Background: a beach cleaning robot carries its litter bins on a shaken cradle. Two cross members hold the cradle up between the hull's steel side plates.

- The side plates' inner faces are 910 mm apart.
- Two rubber mounts stand on top of each member, 280 mm either side of the middle. Each is 25 mm across, with an M6 stud 18 mm long pointing down, and needs a flat seat.
- Each mount brings up to 250 N, shaking at 50 Hz.
- The front member also carries two 10 mm steel brackets, 350 to 360 mm from the middle. At a pivot 212 mm above the member's axis and 39 mm ahead of it, each brings 1.8 kN rearward and 1.2 kN upward.
- Salt spray and sand. The mounts must be replaceable from above.
- 60 a year, both alike.

The brackets decide the section, because they twist the member. The two loads on each bracket make about 430 N m. A closed 40 × 40 × 3 tube takes that at 52 MPa in shear, with about 60 MPa of bending; an open channel would twist far more. S355 leaves ample margin.

The tube is sawn to 910 mm, so that it fits between the plates and is welded all round. Its top has 30 mm of flat between the corner radii, enough for a 25 mm mount.

A 3 mm wall is too thin for an M6 thread, and nobody can reach inside with a nut. So each mount gets a blind rivet nut in a 9 mm hole, countersunk to 12 mm to let the mount sit flat. The 34 mm inside leaves room for the stud. Until the nuts are set, the two holes also let gas out during welding and coating. The rear member could be lighter, but one part is simpler to stock.

The model, in FreeCAD:

```python
"""Cradle tube. It lies along Z, about the robot's middle, and +X is up."""

import FreeCAD as App
import Part
from FreeCAD import Vector

LUG_T = 10
TUBE, TUBE_WALL, TUBE_R = 40, 3, 5
HULL_Y = 455
MOUNT_Y = 280
RIVET_NUT_HOLE, RIVET_NUT_HEAD = 9, 12


def rivet_nut_holes(stock, places):
    """Countersunk holes for M6 rivet nuts in a wall of the tube being built."""
    inward = Vector(-1, 0, 0)
    sink_depth = (RIVET_NUT_HEAD - RIVET_NUT_HOLE) / 2  # 90 degree countersink
    for place in places:
        hole = Part.makeCylinder(RIVET_NUT_HOLE / 2, LUG_T, place, inward)
        sink = Part.makeCone(RIVET_NUT_HEAD / 2, RIVET_NUT_HOLE / 2, sink_depth, place, inward)
        stock = stock.cut(hole).cut(sink)
    return stock


def rounded_bar(length, width, height, radius):
    """A solid bar along Z, about its middle, with rounded long edges."""
    bar = Part.makeBox(width, height, length, Vector(-width / 2, -height / 2, -length / 2))
    return bar.makeFillet(radius, [e for e in bar.Edges if e.BoundBox.ZLength > length / 2])


def tube(length, width=TUBE, height=TUBE, wall=TUBE_WALL):
    """A hollow section along Z, about its middle."""
    outer = rounded_bar(length, width, height, wall + TUBE_R - TUBE_WALL)
    inner = rounded_bar(length, width - 2 * wall, height - 2 * wall, TUBE_R - TUBE_WALL)
    return outer.cut(inner)


CRADLE_NUTS = [Vector(TUBE / 2, 0, z) for z in (-MOUNT_Y, MOUNT_Y)]


def make_cradle_tube():
    return rivet_nut_holes(tube(2 * HULL_Y), CRADLE_NUTS)


result = make_cradle_tube()
Part.show(result)
```
